- Marks the outline of a pale plastic box for a side-on camera; the tracking software looks for a dark frame round a light field.
- Goes on a flat outer wall, 85 mm long and 75 mm high, with square corners.
- Datum: the wall's edges. Joints show at the surface: 2 mm in from each upright edge over the middle 30 mm, and 3 mm up from the lower edge over its middle 30 mm. They should not show on film.
- The box rides on a swing, indoors, with no load on this part.
- It must come off without harming the wall.
- Quantity: two a year.

A painted frame would need masking and could not be taken off again. Black adhesive PET film, 0.2 mm thick, gives a sharp edge straight from the laser and peels away when worn.

The frame matches the wall's full 85 by 75 mm, so that the tracked outline is the box itself. It is 8.5 mm wide all round. This covers the joints, which reach at most 3 mm in from an edge, with at least 5.5 mm to spare. A light field of 68 by 58 mm is left in the middle for contrast.

The corners are left square like the wall's, and the closed frame lays down as one piece.

The part in CadQuery (millimetres):

```python
"""Box side border. Origin in the middle of the wall, y up: the wall's edges lie 42.5 to each side of it, and 37.5 above and below."""

import cadquery as cq

FILM = 0.2
WIDE_BORDER = 7.5
BOX_L = 85
BOX_H = 75


def border(length, height, width):
    """A strip of film along the inside of an outline."""
    return (
        cq.Workplane("XY")
        .rect(length, height)
        .rect(length - 2 * width, height - 2 * width)
        .extrude(FILM)
    )


def make_box_side_border():
    return border(BOX_L, BOX_H, WIDE_BORDER + 1)


result = make_box_side_border()
```
